A toothed belt of 8 mm pitch and 25 mm width drives an engine's camshafts, whose pulleys have 48 teeth and must turn at half crank speed. This part drives that belt from the crank's nose. The nose is 33.95 mm in diameter and 50 mm long, with a flat 14 mm from its axis, and starts at a 40 mm shoulder. In front of the part sits a damper whose hub is 22 mm thick; one bolt and washer must clamp both against the shoulder. Another pulley guides the belt sideways. It runs dry, in warm dusty air, and 60,000 are needed a year.

Half speed against 48 teeth means 24 teeth. At 8 mm pitch the pitch circle is 61.1 mm across, and the tooth tips lie 0.7 mm inside it.

The width follows from the clamping. Pulley and damper hub together must be longer than the 50 mm nose, or the washer would land on the nose and leave both loose. At 29 mm the stack is 51 mm, and the belt has 2 mm to spare at each side.

I press it from sintered steel. Teeth, 34 mm bore and flat all run straight through, so one die forms the whole outline and no keyway has to be cut. The flat has 0.05 mm of play and sets the timing angle. Under the tooth gaps about 9.4 mm of metal remain to the bore. As another pulley guides the belt, this one needs no flanges.

The tooth gaps follow the round HTD 8M groove: 5.3 mm wide and 3.5 mm deep, for belt teeth 3.4 mm high, with the pulley's tooth tips rounded to 0.8 mm. Plain slots 4.8 mm wide with sharp edges would be about 0.3 mm too narrow for the teeth of an HTD 8M belt, which would ride up instead of seating.

The part in CadQuery (millimetres):

```python
"""Crank pulley for an HTD 8M toothed belt, with round tooth gaps and rounded tips."""

from math import pi
import cadquery as cq


PLAY = 0.05
SEAT_D = 34
SEAT_FLAT = 14
PULLEY_W = 29
BELT_PITCH = 8
CAM_TEETH = 48
GAP_W, GAP_DEPTH, TIP_R = 5.3, 3.5, 0.8  # HTD 8M groove


def pulley_radius(teeth):
    return teeth * BELT_PITCH / (2 * pi) - 0.7


def flatted_bore(d, flat, height):
    beyond_flat = (
        cq.Workplane("XY", origin=(0, flat + PLAY, 0))
        .box(2 * d, d, height, centered=(True, False, False))
    )
    return cq.Workplane("XY").circle(d / 2).extrude(height).cut(beyond_flat)


teeth = CAM_TEETH // 2
bore = SEAT_D
flat = SEAT_FLAT

r = pulley_radius(teeth)
result = (
    cq.Workplane("XY")
    .circle(r)
    .extrude(PULLEY_W)
    .polarArray(r - GAP_DEPTH + GAP_W / 2, 0, 360, teeth)
    .circle(GAP_W / 2)
    .cutThruAll()
    .edges("|Z")  # the tooth tips, as the bore is not cut yet
    .fillet(TIP_R)
    .cut(flatted_bore(bore, flat, PULLEY_W))
)
```
